- Main frame of a walking robot's left thigh; 20 a year.
- Datum: output face of the thigh's twist drive; x forward, y outward, z up.
- Twist drive: flange 106 seated at z = −11, body 90, wiring down to z = −90; six M4 on a 98 circle.
- Knee drive: axis along y at x = 22, z = −162; flange 134 seated at y = 11, body 120 passing outward; six M4 on a 127 circle. Its crank and link move between y = −42 and 0.
- Knee axis: along y at x = 0, z = −312. A 20 × 42 × 12 roller bearing lies at y = 46 to 58; the shin fills y = ±43.5.
- A separate plate carries the inner bearing and seats at y = −52.
- The shin's cable plug needs a 16 mm way through.
- A printed outer cover is held by three M3 screws, at x, y, z = (0, 55, −36), (20, 59, −270) and (−46, 23, −112).
- The knee must stop before its linkage's dead centres.
- Loads: 2.35 kN on landing; 11.9 kN in the link.

Two drives and a bearing have to stay true to each other, so I cut all their seats into one block of 7075. A ring at the top takes the twist drive in a 90 mm bore. From it a 12 mm web runs down past the knee drive to a 15 mm ear with the outer knee bearing, seated 13 deep.

A 22 mm bridge, 58 mm above the knee axis, reaches across to y = −52. The inner plate is screwed to the bridge and the ring. Two 8 mm dowels place it. The one in the bridge carries its bearing's load, about 8.7 kN of the link's 11.9, as the plate has a slot for the other; the M5 screws only clamp. The bridge also stops the knee before dead centre, and the cable passes it in a 16 mm hole.

The weak place is the web beside the knee drive, where only 8.5 mm is left round the 120 mm bore, and 4.5 mm at the front M4 hole. The drive's steel flange, held by six screws, must act as part of the frame there.

The bridge has no margin if it is cut from a block hardened whole. The 8.7 kN acts 63 mm out from the web and bends the bridge's root, in effect 22 mm wide and 22 high, to some 310 MPa; 7075 plate thick enough for this block is sure of a yield of only about 300. So I have the block rough-milled first, with 3 mm left on every face, then solution-treated, quenched and aged to T6: sections this thin reach about 460, nearly half as much again as the bridge needs. The quench warps the frame, so its faces and seats are all finished after it.

The part in CadQuery (millimetres):

```python
"""Left thigh frame."""

import math
import cadquery as cq

THIGH = 312
SNUG = 0.01  # interference of a ball bearing, k5 and N7
LEAD_IN = 0.4
COVER = 3  # wall of a printed cover
PITCH = {3: 0.5, 4: 0.7, 5: 0.8}
BEARINGS = {"NJ1004": (20, 42, 12)}
SEATS = {size: round(outer - SNUG, 2) for size, (_, outer, _) in BEARINGS.items()}
DOWEL_PROUD, DOWEL_PLAY = 6, 0.02  # pressed into one piece until it stands so far out; a slip fit in the other
DOWEL_SLOT = 0.5  # the dowel that clocks a joint has so much more room toward the pilot or dowel that centres it
FLANGE_PIN = 3
FLAT = dict(rim=10, body=120, bolts=6, flange_pcd=127, flange_screw=4)
LARGE = dict(rim=10, body=90, bolts=6, flange_pcd=98, flange_screw=4)
KNEE_DRIVE = (22, -162)  # x, z in the thigh
KNEE_GAP = 44
KNEE_EAR = 15
KNEE_R = 28
PLATE_SEAT = 52
TRUNK_GROMMET = 16


def polar(r, angle):
    return r * math.cos(math.radians(angle)), r * math.sin(math.radians(angle))


def belt(face, *circles):
    """A sketch that runs anticlockwise round circles (u, v, radius); a negative radius is a hollow, 0 a corner."""
    pairs = zip(circles, circles[1:] + circles[:1])
    normals = [math.degrees(math.atan2(b[1] - a[1], b[0] - a[0]) - math.acos((a[2] - b[2]) / math.dist(a[:2], b[:2]))) for a, b in pairs]
    for k, (u, v, r) in enumerate(circles):
        sweep = (normals[k] - normals[k - 1]) % 360 - 360 * (r < 0)
        arc = []
        for t in (0, 0.5, 1):
            du, dv = polar(r, normals[k - 1] + sweep * t)
            arc.append((u + du, v + dv))
        face = face.lineTo(*arc[0]) if k else face.moveTo(*arc[0])
        if r:
            face = face.threePointArc(arc[1], arc[2])
    return face.close()


def block(x, y, z):
    """A box between two limits on each axis."""
    return (
        cq.Workplane("XY")
        .box(x[1] - x[0], y[1] - y[0], z[1] - z[0], centered=False)
        .translate((x[0], y[0], z[0]))
    )


def bore(face, d, depth):
    """A seat with a lead-in chamfer, sunk into a face."""
    profile = [(0, 0), (d / 2 + LEAD_IN, 0), (d / 2, -LEAD_IN), (d / 2, -depth), (0, -depth)]
    seat = cq.Workplane("XZ").polyline(profile).close().revolve(360, (0, 0, 0), (0, 1, 0))
    return seat.val().moved(cq.Location(face.plane))


def hole(seats, d, depth):
    return seats.circle(d / 2).extrude(-depth)


def tap(seats, d, reach):
    """Blind tapped holes for screws that reach so deep, with the tap drill running on."""
    pitch = PITCH[d]
    return hole(seats, d, reach + 2 * pitch).union(hole(seats, d - pitch, reach + 4 * pitch))


def drive_seat(frame, drive, mount, depth, through=0):
    """Pilot bore, tapped holes and dowel slot for a drive's flange."""
    face = cq.Workplane(mount).workplane(offset=-1 - drive["rim"])
    d, r, bolts = drive["flange_screw"], drive["flange_pcd"] / 2, drive["bolts"]
    screws = face.polarArray(r, 180 / bolts, 360, bolts)
    threads = hole(screws, d, through) if through else tap(screws, d, 2 * d)
    # The pilot centres a flange, one dowel clocks it, and its screws' grip carries the torque.
    width = FLANGE_PIN + DOWEL_PLAY
    slot = (
        face.polarArray(r, 120, 360, 1)
        .slot2D(width + DOWEL_SLOT, width)
        .extrude(-DOWEL_PROUD - 0.5)
    )
    return frame.cut(bore(face, drive["body"], depth)).cut(threads).cut(slot)


TWIST_MOUNT = cq.Plane(origin=(0, 0, 0), xDir=(0, 1, 0), normal=(0, 0, 1))
KNEE_MOUNT = cq.Plane(origin=(KNEE_DRIVE[0], 0, KNEE_DRIVE[1]), xDir=(0, 0, 1), normal=(0, -1, 0))
WEB = (1 + FLAT["rim"], 13 + FLAT["rim"])
BRIDGE = (58 - THIGH, 80 - THIGH)  # its root sees 310 MPa, so the frame is rough-milled, hardened to T6, and only then finished
PLATE_SCREWS = [(30, -40), (-30, -38), (-3, BRIDGE[0] + 5), (-3, BRIDGE[1] - 5)]  # x, z
PLATE_DOWELS = [(5, sum(BRIDGE) / 2), (29, -30)]  # the first carries the inner bearing's load and centres its seat; the plate has a slot for the second
PLATE_DOWEL_D, PLATE_DOWEL_LENGTH = 8, 16
PLATE_DOWEL_SEAT = PLATE_DOWEL_D - 0.02
THIGH_GROMMET = (16, 33.5, BRIDGE[1] - 8)
OUTER_SCREWS = [(0, 55, -36), (20, KNEE_GAP + KNEE_EAR, 42 - THIGH), (-46, WEB[1], -112)]


def make_thigh_frame():
    """Ring for the twist drive, web for the knee drive, outer knee ear, and a bridge that stops the knee short of its linkage's dead centres."""
    outer, top, pressed = KNEE_GAP + KNEE_EAR, -1 - LARGE["rim"], PLATE_DOWEL_LENGTH - DOWEL_PROUD

    # a knee ear's back is hollowed for the calf
    frame = belt(
        cq.Workplane("XZ", origin=(0, outer, 0)),
        (0, -THIGH, KNEE_R), (*KNEE_DRIVE, 68.5), (85, -84, -30), (55, top, 0), (-55, top, 0),
        (-35, -120, 20), (*KNEE_DRIVE, 68.5), (-28, 70 - THIGH, -20),
    ).extrude(outer + PLATE_SEAT)

    frame = (
        frame
        .cut(block((-100, 100), (-70, WEB[0]), (BRIDGE[1], -46)))
        .cut(block((-100, 100), (WEB[1], 70), (BRIDGE[1] - 8, -46)))
        .cut(block((-100, 100), (-70, KNEE_GAP), (-400, BRIDGE[0])).edges("|X").fillet(11))
        .cut(block((12, 100), (-70, WEB[0]), (-400, -100)))
        .cut(block((-100, 100), (55, 70), (-50, 0)))
    )
    for s in (1, -1):  # the ring's corners
        for corner in (
            [(s * 36, -PLATE_SEAT - 1), (s * 56, -24), (s * 56, -PLATE_SEAT - 1)],
            [(s * 22, 56), (s * 56, WEB[1]), (s * 56, 56)],
        ):
            frame = frame.cut(cq.Workplane("XY").polyline(corner).close().extrude(-46))
    frame = frame.cut(block((-45.5, 45.5), (0, 30), (-91, -46)).edges("|Y").fillet(11))

    frame = drive_seat(frame, LARGE, TWIST_MOUNT, 48)
    frame = drive_seat(frame, FLAT, KNEE_MOUNT, 12, 12)

    # For a roller bearing: near the ends of the knee's range the link puts up to 8.7 kN on the inner one.
    knee = cq.Workplane("ZX", origin=(0, outer, -THIGH))
    frame = frame.cut(bore(knee, SEATS["NJ1004"], KNEE_EAR - 2)).cut(hole(knee, 37, KNEE_EAR))

    frame = frame.cut(hole(cq.Workplane("XY", origin=THIGH_GROMMET), TRUNK_GROMMET, 20))  # the shank's plug passes

    plate = cq.Workplane("XZ", origin=(0, -PLATE_SEAT, 0))
    dowels = plate.pushPoints(PLATE_DOWELS)
    frame = (
        frame
        .cut(tap(plate.pushPoints(PLATE_SCREWS), 5, 16 - (outer - PLATE_SEAT)))
        .cut(hole(dowels, PLATE_DOWEL_SEAT, pressed))
        .cut(hole(dowels, PLATE_DOWEL_D - 0.3, pressed + 1.5))
    )
    for spot in OUTER_SCREWS:  # button screws that hold a cover on the frame
        frame = frame.cut(tap(cq.Workplane("ZX", origin=spot), 3, 8 - COVER))
    return frame


result = make_thigh_frame()
```
